The top of a tracked carrier closes its electronics hull and is also the platform for the user's equipment.

- Datum: x along the robot from its middle, y from the centre line.
- The hull is 380 mm wide outside. Its mouth runs from x = -262 to 459.
- Eight countersunk M4 screws, heads 8.96 mm across, at x = -242, -17, 208 and 433, y = ±177. Each clamps on a 10 mm round spacer that stands in a soft foam seal.
- Two stiff bars, 40 mm wide and 320 mm long across the hull, lie underneath at x = -17 and 208.
- Payload 150 kg, with jolts of twice that: 740 N at each of the four middle screws.
- Nothing may stand above the surface. Users drill it for their brackets and lift it off by hand.
- It must stay within x = ±500.
- Rain, mud and hosing. 200 a year.

People lift this part off for every repair, so weight counts. In 6 mm aluminium it weighs about 4.7 kg, a third of the same sheet in steel. It is laser cut, with its edge broken for hands.

The thickness suits the flush screws. A 90 degree countersink, 8.96 mm wide on a 4.5 mm hole, is 2.2 mm deep and leaves 3.8 mm under the head.

The sheet is as wide as the hull, 380 mm. Its ends bow out by 40 mm, to x = -302 and 499.

The bars carry the payload across, but they end 17 mm short of the screws. There the sheet bends alone, and this sets its thickness: in a 4 mm sheet, 740 N x 17 mm over the bar's 40 mm width gives 118 MPa. The rolled sheet bears that, but welding the bars on softens it until it yields at 65 to 90 MPa, so a 4 mm lid would bend for good at a jolt. At 6 mm the stress is 52 MPa. This place must still be load tested.

The thicker sheet takes M4 screws 16 mm long. The hull's designer is asked to set the hull's mouth 2 mm lower for it, so that the robot stays 350 mm high.

The model, in FreeCAD:

```python
"""Lid."""

import FreeCAD as App
import Part
from FreeCAD import Vector

CLEAR = {3: 3.4, 4: 4.5, 5: 5.5, 6: 6.6, 8: 9, 10: 11}  # ISO 273 clearance holes
HULL_Y = 190
LID_T = 6  # welding the bars on softens the sheet: 4 would yield beside their ends
LID_X, LID_ARCH = (-262, 459), 40
LID_SCREW_X, LID_SCREW_Y = [-242 + 225 * k for k in range(4)], 177
LID_SCREWS = [(x, s * LID_SCREW_Y) for x in LID_SCREW_X for s in (-1, 1)]
CSK_D = 8.96  # ISO 10642 M4, flush heads painted with the lid

edges = []
for x, way in zip(LID_X, (-1, 1)):
    start, end = Vector(x, -way * HULL_Y, 0), Vector(x, way * HULL_Y, 0)
    edges.append(Part.Arc(start, Vector(x + way * LID_ARCH, 0, 0), end).toShape())
    edges.append(Part.LineSegment(end, Vector(sum(LID_X) - x, way * HULL_Y, 0)).toShape())
profile = Part.Face(Part.Wire(edges))
lid = profile.extrude(Vector(0, 0, LID_T))

for x, y in LID_SCREWS:
    top = Vector(x, y, LID_T)
    lid = lid.cut(Part.makeCylinder(CLEAR[4] / 2, LID_T + 2, Vector(x, y, -1)))
    # 90 degree countersink: as deep as its radius
    lid = lid.cut(Part.makeCone(CSK_D / 2, 0, CSK_D / 2, top, Vector(0, 0, -1)))

result = lid
Part.show(result)
```
